Job: close the top of a quadcopter's body and carry its battery. Measure from the frame's centre, x toward the tail.

Eight M3 standoffs, 35 mm tall, end under the plate at (-88, ±17.5), (-34.8, ±20.5), (48, ±17) and (92, ±15.5) mm. Two upright camera plates, 2.5 mm thick, end in tabs 10 mm long that must be located at x = -87, y = ±10.75.

The battery weighs 1.4 kg and is 70 mm wide. It rests on two 3 mm rubber pads, 30 mm long, at x = -57 and 21. At each pad a 20 mm webbing strap passes under the plate and up both sides of the battery, and must not creep fore or aft or chafe. Two 5 mm power leads come down on the centre line at the tail, near x = 94 and 101.

Hard landings reach 10 g. Outdoors; 600 a year.

The straps shape this plate. Under each strap it is 62 mm wide, a little less than the battery, so the webbing runs nearly straight down the battery's sides and tucks under. Each seat is a notch 22 mm wide and 2 mm deep between two horns, which stop a 20 mm strap from creeping. The underside edge is rounded to 1 mm, because the webbing turns there under tension.

I use 2 mm 6061-T6. The rear pad lies in the longest span, 83 mm between standoffs. Half of the 137 N of a 10 g landing gives 1.25 N m there, or about 40 MPa in the 48 mm of width left beside the slots. Between the wings the plate narrows to save weight, and six 28 x 7 mm slots lighten the middle.

The camera tabs drop into slots 2.7 mm wide with round ends, long enough that a square tab clears the cutter's radius. An open notch at the tail lets the power leads through. The plate is routed, edge-rounded, tumbled and anodised.

The part in build123d (millimetres):

```python
"""Top plate. Drawn with its underside up: that edge is rounded for the straps."""

import math
from build123d import *

MOTOR_X, MOTOR_Y, ARM_ANGLE = 136, 165, 55
TOP_T = 2
ARM_COS, ARM_SIN = math.cos(math.radians(ARM_ANGLE)), math.sin(math.radians(ARM_ANGLE))
ARM_L = MOTOR_Y / ARM_SIN
ROOT_X = MOTOR_X - ARM_L * ARM_COS
ROOT_BOLTS = (7, 25)  # along the arm
M3_CLEAR = 3.4
NOSE_POST, WAIST_POST, TAIL_POST = (-88, 17.5), (48, 17), (92, 15.5)
QUADRANTS = [(-1, -1), (-1, 1), (1, 1), (1, -1)]
CAMERA_W = 19
CHEEK_T, TAB_X, TAB_L, TAB_PLAY = 2.5, -87, 10, 0.2
SEAT_Y, SEAT_HORN, SEAT_ROUND = 31, 2, 1  # the top plate widens under each strap, which runs round it in two rounded notches
STRAP_X = (-57, 21)
STRAP_W = 20


def on_arm(along, beside=0.0, sx=1, sy=1):
    """A place on an arm, in the frame's x and y."""
    return sx * (ROOT_X + along * ARM_COS - beside * ARM_SIN), sy * (along * ARM_SIN + beside * ARM_COS)


def both(x, y):
    return [(x, -y), (x, y)]


def four(x, y):
    return [(sx * x, sy * y) for sx, sy in QUADRANTS]


def mirrored(half):
    """An outline's corners from those on its +y side."""
    return half + [(x, -y, r) for x, y, r in reversed(half) if y]


def rounded(corners, plane=Plane.XY):
    """A sketch through corners (x, y, radius)."""
    with BuildSketch() as outline:
        Polygon(*[c[:2] for c in corners], align=None)
        for x, y, r in corners:
            if r:
                fillet(outline.vertices().sort_by_distance((x, y, 0))[0], r)
    return plane * outline.sketch


INNER_BOLTS, OUTER_BOLTS = (four(*on_arm(s)) for s in ROOT_BOLTS)
SCREWED_POSTS = both(*NOSE_POST) + both(*WAIST_POST) + both(*TAIL_POST)
POSTS = SCREWED_POSTS + OUTER_BOLTS[:2]
CHEEK_Y = (CAMERA_W + CHEEK_T) / 2

notch, horn = STRAP_W / 2 + 1, SEAT_Y + SEAT_HORN
wing = [(-notch - 7, horn, 2), (-notch - SEAT_HORN, horn, 1.5), (-notch, SEAT_Y, 1.5), (notch, SEAT_Y, 1.5), (notch + SEAT_HORN, horn, 1.5), (notch + 7, horn, 2)]
front, rear = ([(at_x + x, y, r) for x, y, r in wing] for at_x in STRAP_X)
half = [(-98, 13, 4), (-93, 22, 4), (-79, 22, 4), *front, (-28, 22, 6), (-2, 22, 6), *rear, (44, 22, 4), (52, 22, 4), (59, 13, 6), (80, 13, 6), (87, 20, 4), (97, 20, 4),
        (97, 10, 3), (89, 6, 3)]
with BuildPart() as plate:
    extrude(rounded(mirrored(half)), TOP_T, dir=(0, 0, 1))
    fillet(plate.edges().group_by(Axis.Z)[-1], SEAT_ROUND)
    with BuildSketch():
        with Locations(*POSTS):
            Circle(M3_CLEAR / 2)
        with Locations(*both(TAB_X, CHEEK_Y)):
            SlotCenterToCenter(TAB_L + TAB_PLAY, CHEEK_T + TAB_PLAY)
        with Locations(*[p for x in (-57, -18, 21) for p in both(x, 7)]):
            SlotOverall(28, 7)  # lightening slots
        with Locations((67, 0)):
            SlotOverall(14, 6)
        with Locations((82, 0)):
            Circle(3)
    extrude(amount=TOP_T, mode=Mode.SUBTRACT)

result = plate.part
```
